An underwater thruster's motor sits in a dry pod, and its rear ball bearing needs something to hold it on the pod's axis. The bearing is a 695, 5 x 13 x 4 mm, with an inner ring 7.6 mm across. The pod's bore is 27 mm and ends at a shoulder, where it narrows to 26 mm. Measured from that shoulder away from the motor, the bearing lies from 0 to 4 mm and the pod's cap begins at 8.5 mm. The windings stop 0.9 mm short of the shoulder on the other side. Three motor leads, each about 1.6 mm thick, leave them 10 mm off the axis and must get through to the cap. Propeller thrust of 49 N and 39 N of sea pressure on the shaft both push the bearing toward the cap. We need 6,000 a year.

The job is to centre a small bearing and pass 88 N into the pod's wall, in 8.5 mm of length. I turn a disc 5 mm thick from 6061-T6, the rim and the bearing's seat in one chucking so that they run true to each other.

The rim is 26.96 mm across, which leaves 0.04 mm in the bore for retaining compound. Over about 400 mm² of rim, 88 N is only 0.22 MPa, so no screws are needed.

The seat is 13.02 mm wide and 4 mm deep. The bearing slides in with compound too, and no pressing force passes through its balls. Behind it a 1 mm lip, open to 10 mm, backs the outer ring and stays clear of the inner one. The thrust pushes the bearing against this lip.

A single 5 mm hole, 10 mm off the axis, takes all three leads. It leaves about 1 mm of metal toward both the seat and the rim.

The model, in OpenSCAD:

```openscad
// Bearing carrier.

$fn = 96;

eps = 0.01;

BEARING_SEAT_R = 6.51;  // F7 for the 695 bearing, which slides in with retaining compound, so that no pressing force passes its balls
LEAD_R = 10;

BEARING_CARRIER_OUTSIDE = [[13.18, 0], [13.48, 0.3], [13.48, 5]];
BEARING_CARRIER_INSIDE = [[5, 5], [5, 4], [BEARING_SEAT_R, 4], [BEARING_SEAT_R, 0.3], [6.8, 0]];

module carrier() {
    difference() {
        rotate_extrude()
            polygon(concat(BEARING_CARRIER_OUTSIDE, BEARING_CARRIER_INSIDE));
        translate([LEAD_R, 0, -eps])
            cylinder(d = 5, h = 5 + 2 * eps);
    }
}

carrier();
```
